Behind a robot's base, a sheet-metal cover has a 38 x 28 mm inspection window over the cables, and this part closes it. The window is centred on a flat sloping face 64 mm long and 56 mm wide, its longer side along the slope. Four M3 nuts are fixed behind that face, 52 mm apart along the slope and 40 mm across, centred on the window. The hatch carries no load beyond an occasional knock, keeps fingers and dust out in a dry workshop, and is taken off by hand with a screwdriver. Its edges will be touched. 1,200 a year.

With fixed nuts behind the face, a plain flat plate is enough. It is laser cut from 1.5 mm DC01 steel, tumbled so that no edge cuts a hand, and powder coated.

The plate is 62 x 54 mm with 2 mm corner radii. It stays inside the flat face and overlaps the window by 12 mm at the ends and 13 mm at the sides. The M3 holes are 3.4 mm, which absorbs small errors in the nuts' places, and their centres lie 5 and 7 mm from the edges. It needs no bend: four screws near the corners hold so small a plate flat.

CAD program (CadQuery, mm):

```python
"""Gooseneck hatch."""

import cadquery as cq

CLEAR = {3: 3.4, 4: 4.5, 5: 5.5, 6: 6.6, 8: 9, 16: 17.5}
WEDGE_T = 1.5
HATCH = (62, 54)
HATCH_SCREWS = (52, 40)

hatch = (
    cq.Workplane("XY")
    .rect(*HATCH)
    .extrude(WEDGE_T)
    .edges("|Z")
    .fillet(2)
    .faces(">Z")
    .workplane(origin=(0, 0, WEDGE_T))
    .rarray(*HATCH_SCREWS, 2, 2)
    .hole(CLEAR[3])
)

result = hatch
```
